In a die casting machine, an upright leg at each side carries the injection frame. A bed beam ends against the leg's rear face. The part braces that corner against lengthways forces.

- Leg: flat rear face, 302 to 405 mm from the machine's centre line. It rises 300 mm above the beam and also runs down to the base's sill. It is a welded box, 208 mm lengthways and 103 mm across, with 15 mm ends and 8 mm sides.
- Beam: flat top, square to the leg, 302 to 362 mm from the centre line beside it.
- Load: if the clamp jams on its ways, a cylinder pushes the leg with 25.5 kN, 396 mm above the beam's top.
- Room: a cradle that rises and falls reaches out to 320 mm, and a fixed guard stands at 360 mm. Stay between them.
- Oil mist and water spray are normal.
- Two per machine, 120 machines a year.

A triangular plate in the corner is the shortest brace, and it fits the 40 mm between cradle and guard. It is laser-cut from 12 mm S235, which welds readily to leg and beam.

It is 150 mm long on the beam and 250 mm high on the leg. Above it, only 146 mm of the force's 396 mm lever is left for the leg to take unaided.

I checked the thickness as if the gusset held the leg alone. The moment is 25.5 kN × 396 mm = 10.1 kNm. The cut inner corner leaves a root of 12 × 140 mm. Its section modulus is 39 200 mm³, which gives 258 MPa, over the steel's 235 MPa, so the gusset needs the leg's share. The leg goes on down to the sill and can give it: its box has a section modulus of about 350 000 mm³ and would see only 29 MPa if it took the whole moment.

The tips are blunt, 20 mm wide at the top and 15 mm high at the end, because a sharp point would burn away in welding.

The inner corner is cut off, 10 × 10 mm. Left square, it would ride on the weld between the beam's end and the leg, and the plate wouldn't seat. The cut costs 10 mm of root: the full 150 mm would see 224 MPa alone.

The model, in CadQuery:

```python
"""Leg gusset. x = 0 is the leg's rear face, z = 0 the beam's top, y = 0 the plate's middle, 344 mm from the machine's centre line."""

import cadquery as cq

result = (
    cq.Workplane("XZ")
    .polyline([(0, 10), (0, 250), (-20, 250), (-150, 15), (-150, 0), (-10, 0)])  # the cut inner corner clears the weld at the beam's end
    .close()
    .extrude(6, both=True)
)
```
